This beam runs along the front of a transformer's upper yoke. It squeezes the core, holds the coils down and carries the 10 kV terminals; 500 a year.

Measure x from the core's middle, heights from the yoke's axis, depth outward from the face pressing on the ties.

- Ties: 35.6 mm pins at 0 and ±435, height 0, pulling 4.5 mm inside the face. All three must be pressed.
- M12 studs: 12 kN at ±574, height −1; 5 kN at ±543, height +51. Nuts bear on plates 97 × 72 mm.
- Coil screws, M12: ±104, ±331 and ±539, 25 mm deep, each pushing up 3 kN.
- Rubber packers at ±218: 3.4 kN outward each.
- Insulators: 23.6 mm bosses in front at 0 and ±435, height +51; 500 N of cable pull 202 mm deep.
- On top: lifting lugs at ±348, 9.8 kN each; an M5 earth screw at −135, 18 mm deep.

Twist decides the section. Six screws push up 29.5 mm outside the line of the ties, which makes 18,000 × 29.5 = 531 N·m. A closed S235 tube, 120 × 50 × 5 mm, resists that; an open channel of its size has under a hundredth of the stiffness. It is sawn to 1,340 mm.

The studs bend it over the outer ties with 12 × 139 + 5 × 108 = 2,210 N·m. With the pin and insulator holes taken out, that is about 120 MPa. A straight tube would bow some 1.6 mm off the centre tie, and more under the packers, so it is cambered 2.2 mm, drilled straight in a jig, and drawn straight again by the studs.

The lower wall is tapped M12 for the screws. Five millimetres is under three threads, so a nut beneath the wall must take the thrust. The front wall has 24 mm holes for the insulator bosses and 30 mm ones for a socket. The top has an M5 thread.

The model, in build123d:

```python
"""HV clamp. The origin is the tube's middle: 20 above the yoke's axis, and 25 outward of the face that presses on the ties. +y leads toward the core."""

from math import cos, radians, sin
from build123d import *

FOOT_H = 50
DAMPER_T = 5
LIMB_PITCH = 435
LIMBS = (-LIMB_PITCH, 0, LIMB_PITCH)
PACKETS = ((180, 50), (170, 64), (155, 77), (135, 89), (115, 98), (95, 106))  # sheet width and half stack, 323 cm2 net
CORE_W, CORE_Y = PACKETS[0][0], PACKETS[-1][1]
WINDOW_H = 790
YOKE_PITCH = WINDOW_H + CORE_W
LOWER_YOKE_Z = FOOT_H + DAMPER_T + CORE_W / 2
UPPER_YOKE_Z = LOWER_YOKE_Z + YOKE_PITCH
TIE_T = 8
TIE_INSULATION_T, TIE_WRAP_T = 5, 0.5
TIE_STACK = TIE_INSULATION_T + TIE_T + 2 * TIE_WRAP_T
PIN_SEAT = 36
PIN_WELD = 3  # depth of the weld groove round it in the clamp's wall
CLAMP_L, CLAMP_H, CLAMP_D, CLAMP_WALL, CLAMP_R = 1340, 120, 50, 5, 8
CLAMP_IN = CORE_Y + TIE_STACK
CLAMP_Y = CLAMP_IN + CLAMP_D / 2
UPPER_CLAMP_Z = 1135
UPPER_STUDS = [(side * x, z) for side in (-1, 1) for x, z in ((543, 31), (574, -21))]
ACCESS_D = 30
STRAP_X = -135
STRAP_BOLT_Y = -138
ARC_Y = 25  # the coils are oblong: their two arcs are centred this far before and behind the limb's axis
UPPER_BLOCK_ANGLE = 41
PRESS_R = (CLAMP_Y - ARC_Y) / cos(radians(UPPER_BLOCK_ANGLE))  # from the arc's centre to a coil screw, which stands at that angle from the y axis, in the middle of the clamp's depth
PRESS_XS = [x + side * PRESS_R * sin(radians(UPPER_BLOCK_ANGLE)) for x in LIMBS for side in (-1, 1)]
POST_Z = 1166
POST_BOSS_SEAT = 24
CLEARANCE = {4: 4.5, 5: 5.5, 10: 11, 12: 13.5}


def clamp_tube(studs, pin_z):
    """A yoke clamp along x, as the studs draw it straight, its +y wall toward the core. The stud plates bear on the inside of that wall."""
    with BuildPart() as clamp:
        with BuildSketch(Plane.YZ):
            RectangleRounded(CLAMP_D, CLAMP_H, CLAMP_R)
            RectangleRounded(CLAMP_D - 2 * CLAMP_WALL, CLAMP_H - 2 * CLAMP_WALL, CLAMP_R - CLAMP_WALL, mode=Mode.SUBTRACT)
        extrude(amount=CLAMP_L / 2, both=True)
        with Locations(Plane.XZ.offset(CLAMP_D / 2)):
            with Locations(*studs):
                Hole(ACCESS_D / 2, CLAMP_WALL)
        with Locations(*[facing_rear(x, CLAMP_D / 2, z) for x, z in studs]):
            Hole(CLEARANCE[12] / 2, CLAMP_WALL)
        with Locations(*[facing_rear(x, CLAMP_D / 2, pin_z) for x in LIMBS]):
            CounterSinkHole(PIN_SEAT / 2, PIN_SEAT / 2 + PIN_WELD, CLAMP_WALL, counter_sink_angle=90)
    return clamp.part


def upper_clamp():
    with BuildPart() as clamp:
        add(clamp_tube(UPPER_STUDS, UPPER_YOKE_Z - UPPER_CLAMP_Z))
        with Locations(*[(x, 0, -CLAMP_H / 2) for x in PRESS_XS]):
            Hole(12 / 2, CLAMP_WALL)  # M12 for the pressure screws; the nut under the wall takes their thrust
    return clamp.part


def facing_rear(x, y, z):
    return Pos(x, y, z) * Rot(0, 0, 180) * Rot(90, 0, 0)


with BuildPart() as clamp:
    add(upper_clamp())
    with Locations(Plane.XZ.offset(CLAMP_D / 2)):
        with Locations(*[(x, POST_Z - UPPER_CLAMP_Z) for x in LIMBS]):
            Hole(POST_BOSS_SEAT / 2, CLAMP_WALL)
    with Locations((STRAP_X, STRAP_BOLT_Y + CLAMP_Y, CLAMP_H / 2)):
        Hole(5 / 2, CLAMP_WALL)  # M5 for the core's earth strap

result = clamp.part
```
